Design the front end shield of a servo motor; 20,000 a year. Stations run rearward from the flange face.

- Gearbox: flange 130 mm square, pilot 110 h7 reaching to -6, four 9 mm holes on a 145 mm circle at 45°. M8 heads, 13 mm across, bear on the flange's back.
- Shaft: 28 mm, with a 28 x 40 x 5 seal that changes from the front.
- Bearing: 62 mm outside, from 4.5 to 20.5; its outer ring must slide. A wave washer, 2.8 mm high as fitted, pushes it rearward with 120 N.
- Housing: joint face at 17, bore 124 mm and straight to 21.5, M6 threads on a 136 mm circle at 34° and every 90°, anticlockwise from the horizontal as seen from the rear. The joint must be watertight.
- Winding: coils reach forward to 12.6, between radii 42 and 56; keep 3 mm away. Their plastic end ring, 117.6 mm outside and 80.6 mm in the bore, starts at 15.2.

The bearing brings 776 N radially; torque reaction is 28.65 N m.

The shield ties gearbox, bearing and housing to one axis, so it is one A380 die casting with its seats turned afterwards.

The flange is 11.5 mm thick. Behind it the corners are cut back for the M8 heads. A boss with a 4 mm wall carries the bearing in a 62.02 mm bore, which lets the ring slide. The space round the boss is cored out for the coils. Eight ribs brace it and stop at 9.5, which leaves 3.1 mm to the coils.

The seal's 40 mm seat opens to the front and ends at a shoulder, so the seal presses in from outside. The spigot is 123.96 mm across with an O-ring groove, and its 2.5 mm wall passes outside the winding's end ring. Counterbores 7 mm deep sink the 6 mm M6 heads below the gearbox face. Pockets in the lobes keep the casting from having thick lumps.

CAD program (CadQuery, mm):

```python
"""Front shield."""

import math
import cadquery as cq

FRAME = 130
FLANGE_T = 11.5
FLANGE_R = 14
FLANGE_EDGE = 0.8
MOUNT_PCD, MOUNT_HOLE = 145, 9
PILOT_D, PILOT_H = 110, 6
PILOT_RINGS = (100, 85, 66, 56)  # the face steps down twice and up twice
RING_STEP = 1
MOUTH_D, MOUTH_DEEP = 45, 1.5
HOUSING_FROM = 17
LOBE_WIDE, LOBE_NARROW = 44.5, 42  # the wide lobe carries a screw
RELIEF_R = 65
LOBE_FILLET, RELIEF_FILLET = 4, 3
TIE_PCD, TIE_ANGLE = 136, 34
TIE_HOLE = 6.6
FRONT_CBORE, FRONT_SEAT = 12, 7
STOCK = 0.6  # on die castings, where they are machined
DRAFT, CORE_DRAFT = 1.5, 3
LEAD = 0.5  # lead-in chamfers
CORD_GROOVE_W = 2
CORD_GROOVE_DEEP = 1.15
FRONT_BEARING, FRONT_BEARING_AT = (30, 62, 16), 4.5  # 6206, slides
SEAL, SEAL_AT, THROAT_D = (28, 40, 5), MOUTH_DEEP - PILOT_H, 35  # pressed in from outside against the throat's shoulder, its spring toward the gearbox's oil
WAVE_H = 2.8
SPIGOT_L, SPIGOT_WALL, SPIGOT_PLAY = 4.5, 2.5, 0.04
FRONT_BOSS_D, FRONT_BOSS_TO = 70, 20
FRONT_FLOOR, FRONT_LEDGE = 0, 3.5
POCKET_FROM, POCKET_TO, POCKET_WALL, POCKET_FLOOR = 62.6, 61.3, 2, 3.5  # cored in the lobes, where the housing covers them
DIMPLE_AT, DIMPLE_OFF, DIMPLE_D, DIMPLE_DEEP = 60.3, 3.6, 4.2, 5  # cored in the flange's back beside each lobe
RIB_T, FRONT_RIBS, FRONT_RIB_TO = 3, 8, 9.5
FRONT_BORE = 124


def polar(radius, angle):
    return radius * math.cos(math.radians(angle)), radius * math.sin(math.radians(angle))


def turn(point, angle):
    c, s = polar(1, angle)
    return point[0] * c - point[1] * s, point[0] * s + point[1] * c


def lean(length, angle):
    """What a wall of that length gives way at that draft."""
    return length * math.tan(math.radians(angle))


def ring_of(points, count):
    return [turn(p, 360 * k / count) for k in range(count) for p in points]


TIES = [polar(TIE_PCD / 2, TIE_ANGLE + 90 * k) for k in range(4)]
MOUNTS = [polar(MOUNT_PCD / 2, 45 + 90 * k) for k in range(4)]
DIMPLES = ring_of([(DIMPLE_AT, LOBE_WIDE + DIMPLE_OFF), (LOBE_NARROW + DIMPLE_OFF, DIMPLE_AT)], 4)
TOP = FRAME / 2


def flat(corners):
    """A sketch through corners (x, y) or (x, y, radius)."""
    outline = cq.Wire.makePolygon([cq.Vector(*c[:2]) for c in corners], close=True)
    for radius in {c[2] for c in corners if len(c) > 2}:
        spots = [c[:2] for c in corners if c[2:] == (radius,)]
        outline = outline.fillet2D(radius, [v for v in outline.Vertices() if any(math.dist(v.toTuple()[:2], s) < 1e-4 for s in spots)])
    return cq.Sketch().face(outline)


def revolved(points):
    """A half section (radius, z), revolved about z."""
    return cq.Workplane("XZ").placeSketch(flat(points)).revolve(360, (0, 0, 0), (0, 1, 0))


def body_corners():
    """The relieved square of housing and shields, anticlockwise."""
    diagonal, corners = RELIEF_R * math.sqrt(2), []
    side = [(TOP, LOBE_WIDE, LOBE_FILLET), (diagonal - LOBE_WIDE, LOBE_WIDE, RELIEF_FILLET),
            (LOBE_NARROW, diagonal - LOBE_NARROW, RELIEF_FILLET), (LOBE_NARROW, TOP, LOBE_FILLET)]
    for k in range(4):
        corners += [(*turn(c, 90 * k), c[2]) for c in side]
    return corners


def spigot(bore, face, way):
    """Outside of a spigot with its O-ring groove, from the joint face to its end."""
    r, groove = (bore - SPIGOT_PLAY) / 2, bore / 2 - CORD_GROOVE_DEEP
    near, far = (SPIGOT_L - LEAD - CORD_GROOVE_W) / 2, (SPIGOT_L - LEAD + CORD_GROOVE_W) / 2
    steps = [(r, 0), (r, near), (groove, near), (groove, far), (r, far), (r, SPIGOT_L - LEAD), (r - LEAD, SPIGOT_L)]
    return [(radius, face + way * z) for radius, z in steps]


WAVE_AT = FRONT_BEARING_AT - WAVE_H
FRONT_SPIGOT = spigot(FRONT_BORE, HOUSING_FROM, 1)
FRONT_SEAT_R = FRONT_BEARING[1] / 2 + 0.01
FRONT_BORES = [(FRONT_SEAT_R + LEAD, FRONT_BOSS_TO), (FRONT_SEAT_R, FRONT_BOSS_TO - LEAD), (FRONT_SEAT_R, WAVE_AT), (THROAT_D / 2, WAVE_AT)]
SEAL_TO = SEAL_AT + SEAL[2]
SEAL_BORES = [(MOUTH_D / 2, -PILOT_H), (MOUTH_D / 2, SEAL_AT), (SEAL[1] / 2 + 0.2, SEAL_AT), (SEAL[1] / 2, SEAL_AT + LEAD), (SEAL[1] / 2, SEAL_TO), (THROAT_D / 2, SEAL_TO)]
PILOT = [(PILOT_D / 2 - 0.008 - LEAD, -PILOT_H), (PILOT_D / 2 - 0.008, LEAD - PILOT_H), (PILOT_D / 2 - 0.008, 0)]


def lobe_pockets():
    """A pocket in each lobe, between the spigot and the flat."""
    top = HOUSING_FROM + STOCK
    screw_side, free_side = TIES[0][1] - FRONT_CBORE / 2 - POCKET_WALL, LOBE_NARROW - POCKET_WALL
    outlines = (
        flat(ring_of([(POCKET_TO, -free_side), (POCKET_TO, screw_side), (free_side, screw_side)], 4))
        .circle(POCKET_FROM, mode="s")
        .vertices()
        .fillet(1.6)
    )
    pockets = []
    for outline in outlines:
        mouth = outline.outerWire()
        floor = mouth.offset2D(-lean(top - POCKET_FLOOR, 2.5), "intersection")[0]
        pockets.append(cq.Solid.makeLoft([mouth.moved(cq.Location((0, 0, top))), floor.moved(cq.Location((0, 0, POCKET_FLOOR)))], True))
    return cq.Compound.makeCompound(pockets)


def core_pins(points, z, diameter, length, draft=DRAFT, way=1):
    """Tapered pins of the die, standing on z with their thick ends."""
    pin = cq.Solid.makeCone(diameter / 2, diameter / 2 - lean(length, draft), length, cq.Vector(0, 0, z), cq.Vector(0, 0, way))
    return cq.Workplane("XY").pushPoints(points).eachpoint(lambda loc: pin.moved(loc), True)


def front_shield_casting():
    end = HOUSING_FROM + SPIGOT_L
    wall = FRONT_BORE / 2 - SPIGOT_WALL
    casting = (
        cq.Workplane("XY", origin=(0, 0, FLANGE_T))
        .placeSketch(cq.Sketch().rect(FRAME, FRAME).vertices().fillet(FLANGE_R))
        .extrude(-FLANGE_T - STOCK, taper=DRAFT)
        .faces("<Z")
        .edges()
        .chamfer(FLANGE_EDGE + STOCK)
    )
    casting = casting.union(
        cq.Workplane("XY", origin=(0, 0, FLANGE_T))
        .placeSketch(flat(body_corners()))
        .extrude(HOUSING_FROM + STOCK - FLANGE_T, taper=DRAFT)
    )
    # pilot with its stepped face, and the spigot
    face = []
    for d, before, after in zip(PILOT_RINGS, (0, 1, 2, 1), (1, 2, 1, 0)):
        face += [(d / 2 + (0 if after > before else 0.1), before * RING_STEP - PILOT_H), (d / 2 - (0.1 if after > before else 0), after * RING_STEP - PILOT_H)]
    pilot, outside = PILOT_D / 2 + STOCK / 2, FRONT_BORE / 2 + STOCK / 2
    casting = casting.union(revolved([(0, 0), (pilot + lean(PILOT_H, CORE_DRAFT), 0), (pilot, -PILOT_H), *face, (0, -PILOT_H)]))
    casting = casting.union(revolved([(0, FLANGE_T), (outside + lean(end - FLANGE_T, DRAFT), FLANGE_T), (outside, end), (0, end)]))
    # room for the end turns, round the bearing boss
    boss = FRONT_BOSS_D / 2
    casting = casting.cut(revolved([(0, end), (0, FRONT_BOSS_TO), (boss, FRONT_BOSS_TO), (boss + lean(FRONT_BOSS_TO, CORE_DRAFT), FRONT_FLOOR, 2), (PILOT_D / 2 - 8, FRONT_FLOOR, 2),
                                    (PILOT_D / 2 - 3, FRONT_LEDGE, 2), (wall - lean(end - FRONT_LEDGE, 1.5), FRONT_LEDGE, 1), (wall, end)]))
    casting = casting.union(
        cq.Workplane("XY", origin=(0, 0, FRONT_FLOOR - 1))
        .polarArray((boss + wall) / 2 - 1.5, 180 / FRONT_RIBS, 360, FRONT_RIBS)
        .rect(wall - boss, RIB_T + 1)
        .extrude(FRONT_RIB_TO + 1, taper=2.5)
    )
    casting = casting.union(
        cq.Workplane("XY", origin=(0, 0, FRONT_LEDGE - 1))
        .polarArray(wall - 2, 180 / FRONT_RIBS, 360, FRONT_RIBS)
        .rect(6, RIB_T + 1 - 2 * lean(FRONT_LEDGE, 2.5))
        .extrude(FRONT_RIB_TO + 1 - FRONT_LEDGE, taper=2.5)
    )
    # cored bores
    seat, throat, seal, mouth = ((d - STOCK) / 2 for d in (FRONT_BEARING[1], THROAT_D, SEAL[1], MOUTH_D))
    casting = casting.cut(revolved([(0, end), (seat, end), (seat - lean(end - WAVE_AT, 2.2), WAVE_AT + STOCK), (throat, WAVE_AT + STOCK), (throat - 0.15, SEAL_TO - STOCK), (seal - lean(SEAL[2], CORE_DRAFT), SEAL_TO - STOCK),
                                    (seal, SEAL_AT - STOCK), (mouth - 0.1, SEAL_AT - STOCK), (mouth, -PILOT_H), (0, -PILOT_H)]))
    return (
        casting.cut(lobe_pockets())
        .cut(core_pins(DIMPLES, FLANGE_T, DIMPLE_D, DIMPLE_DEEP, 4, way=-1))
        .cut(core_pins(MOUNTS, -STOCK, MOUNT_HOLE - STOCK / 2, FLANGE_T + STOCK))
        .cut(core_pins(TIES, -STOCK, FRONT_CBORE - STOCK, FRONT_SEAT, CORE_DRAFT))
        .cut(core_pins(TIES, -STOCK, TIE_HOLE - STOCK / 2, HOUSING_FROM + 2 * STOCK, 2))
    )


end = HOUSING_FROM + SPIGOT_L
shield = (
    front_shield_casting()
    .cut(revolved([*PILOT, (FRAME, 0), (FRAME, -PILOT_H)]))
    .cut(revolved([*FRONT_SPIGOT, (FRAME, end), (FRAME, HOUSING_FROM)]))
    .cut(revolved([*FRONT_BORES, *reversed(SEAL_BORES), (0, -PILOT_H), (0, FRONT_BOSS_TO)]))
)
# drilled from the flange's face, where the workplane's x and y change places
shield = (
    shield.copyWorkplane(cq.Workplane("YX"))
    .pushPoints([(y, x) for x, y in MOUNTS])
    .cskHole(MOUNT_HOLE, MOUNT_HOLE + 2 * LEAD, 90, FLANGE_T + 1)
    .pushPoints([(y, x) for x, y in TIES])
    .cboreHole(TIE_HOLE, FRONT_CBORE, FRONT_SEAT, HOUSING_FROM + 1)
    .pushPoints([(y, x) for x, y in TIES])
    .cskHole(TIE_HOLE, FRONT_CBORE + 2 * LEAD, 90, 1)
)

result = shield
```
